If the controller is set wrongly, something has to stop the servo's output gear before it turns too far. That is this part's only job.

It stands on the gear's flat top face (z = 0), 4.55 mm from the gear's axis. The gear is hardened and can have a hole there up to 2.1 mm deep. Its tooth roots lie at radius 5.74 mm, and the rim shouldn't be strained by the fixing. The part travels in a 2.7 mm wide track in the aluminium cover, whose walls begin at z = 0.3 mm and whose roof is at z = 2.35 mm. The opening for the gear's bearing cuts away all of the track within 5.3 mm of the gear's axis, so walls and roof are left only from there out to 5.9 mm, and the part has to reach them. At stall it is pressed against the track's end with about 390 N. It lives in grease, and one goes in each of 1,500 servos a year.

The load bends the part where it leaves the gear. A head 2.4 mm across and 2 mm high reaches 4.55 + 1.2 = 5.75 mm from the gear's axis, 0.45 mm past the edge of the bearing's opening. It touches the wall from z = 0.3 to about 1.9 mm, so the force acts some 1.1 mm up. On a 1.58 mm shank that is 390 x 1.1 / 0.387 = about 1,100 MPa, if the head's shoulder gives no help. Mild steel would bend, so I use 42CrMo4, turned and hardened to 50 HRC.

A larger shank would eat into the rim: a 1.6 mm hole already leaves only 0.39 mm to the tooth roots. For the same reason the shank isn't pressed in. It has 0.02 mm of clearance for retaining compound.

The shank is 2 mm long, with a tapered end. If the bond lets go, the head can rise only 0.35 mm before it meets the roof, and most of the shank stays in its hole.

CAD program (CadQuery, mm):

```python
"""Stop pin."""

import cadquery as cq

LEAD_IN = 0.3
TOOTH_CHAMFER = 0.1
BOND_GAP = 0.02  # on the diameter, for retaining compound
STOP_D = 2.4
STOP_H = 2
STOP_HOLE_D = 1.6
STOP_SHANK_L = 2


def section(points):
    """Half the section of a turned piece, from (diameter, z) points."""
    return cq.Workplane("XZ").polyline([(d / 2, z) for d, z in points]).close()


STOP_SHANK_D = STOP_HOLE_D - BOND_GAP
STOP_PIN_BLANK = [(STOP_SHANK_D - 2 * TOOTH_CHAMFER, -STOP_SHANK_L), (STOP_SHANK_D, -STOP_SHANK_L + LEAD_IN), (STOP_SHANK_D, 0), (STOP_D, 0),
                  (STOP_D, STOP_H - TOOTH_CHAMFER), (STOP_D - 2 * TOOTH_CHAMFER, STOP_H)]

result = section([(0, -STOP_SHANK_L), *STOP_PIN_BLANK, (0, STOP_H)]).revolve(360, (0, 0, 0), (0, 1, 0))
```
